This is the side arm of a sprung frame that carries a robot's two drive wheels. Dimensions are (forward, up) from its pivot.

At the pivot it holds a steel boss with a 26 mm neck. The wheel axle lies at (164, 38). There a gearbox bolts to the inner face and a bearing hub, with an 80 mm flange, to the outer. They share a 42 mm spigot and four M6 screws on a 66 mm circle, at 45° to the axes. A 40 × 20 steel cross tube meets the inner face, centred at (85, 17), and joins this arm to the one opposite. A rubber buffer on an M6 screw stands at (108, 123) on the outer face.

The tyre presses up with 380 N, 107 mm outboard of the arm; allow three times that at sills. The buffer sees about 300 N. Build rate: 100 a year.

The tyre stands well outboard, so it mainly twists the arm: 380 N × 0.107 m = 41 Nm. I use 6 mm S355 plate, laser cut. Just ahead of the cross tube the arm is about 140 mm high, and the twist gives 3 × 41,000 / (140 × 6²) = 24 MPa. Three times that at a sill is still only about 73 MPa. The worst place is the cross tube's weld, because the tube is only 20 mm high: the twist leaves the arm by bending the plate along the tube's 40 mm top and bottom edges. Shared evenly between them, that is 3 × 41,000 / (40 × 6²) = 85 MPa, and 256 MPa at a sill, against a yield of 355 MPa. It holds, but the weld's front corners carry more than an even share, so I want them checked for cracks after sill runs with the first robot.

The outline follows the joints. A 38 mm round surrounds the boss and leaves a ledge for its weld. An 86 mm round backs the whole hub flange. From there the plate rises to a horn that carries the buffer.

The axle hole is 42.4, so the spigot passes freely and locates hub and gearbox to each other instead of to a laser-cut edge. The four screws have 6.6 mm holes. The pivot hole is 26.3, enough to slip over the neck before welding. The buffer's M6 thread is cut in the plate.

The part in CadQuery (millimetres):

```python
"""Rocker. About its pivot."""

from math import cos, radians, sin
import cadquery as cq

CLEAR = {3: 3.4, 4: 4.5, 5: 5.5, 6: 6.6, 8: 9, 10: 11}  # clearance holes, ISO 273 medium
AXLE_Y = 196
WHEEL_D = 150
AXLE_Z, PIVOT_Y, PIVOT_Z = WHEEL_D / 2, 32, 37  # pivoted low, so that pushing and braking take little load off the tyres
ROCKER_T = 6
HUB_FLANGE = 80
HUB_PCD = 66
WHEEL_BEARING = (20, 42, 12)
HUB_HOLES = [(HUB_PCD / 2 * cos(radians(a)), HUB_PCD / 2 * sin(radians(a))) for a in (45, 135, 225, 315)]
BOSS_NECK = 26
BUMP_AT = (140, 160)


def about(centre, spots):
    return [(centre[0] + u, centre[1] + v) for u, v in spots]


t = ROCKER_T
axle, (y, z) = (AXLE_Y - PIVOT_Y, AXLE_Z - PIVOT_Z), (BUMP_AT[0] - PIVOT_Y, BUMP_AT[1] - PIVOT_Z)
heel, eye = BOSS_NECK / 2 + t, (HUB_FLANGE + t) / 2

rocker = (
    cq.Workplane("YZ", origin=(-t / 2, 0, 0))
    .polyline([(0, -heel), (axle[0], axle[1] - eye), (axle[0] + 0.7 * eye, axle[1] + 0.7 * eye), (y - 14, z + 26), (y - 28, 46), (-5, heel - 1)])
    .close()
    .extrude(t)
    .edges("|X").edges(cq.selectors.NearestToPointSelector((0, y - 14, z + 26))).fillet(14)
    .edges("|X").edges(cq.selectors.NearestToPointSelector((0, y - 28, 46))).fillet(30)
)

# Round bosses
rocker = rocker.union(cq.Workplane("YZ", origin=(-t / 2, 0, 0)).circle(heel).extrude(t))
rocker = rocker.union(cq.Workplane("YZ", origin=(-t / 2, 0, 0)).center(*axle).circle(eye).extrude(t))

# Holes
holes = (
    cq.Workplane("YZ", origin=(-t / 2, 0, 0))
    .circle((BOSS_NECK + 0.3) / 2)
    .pushPoints([axle]).circle((WHEEL_BEARING[1] + 0.4) / 2)
    .pushPoints(about(axle, HUB_HOLES)).circle(CLEAR[6] / 2)
    .pushPoints([(y, z)]).circle(6 / 2)
    .extrude(t)
)

result = rocker.cut(holes)
```
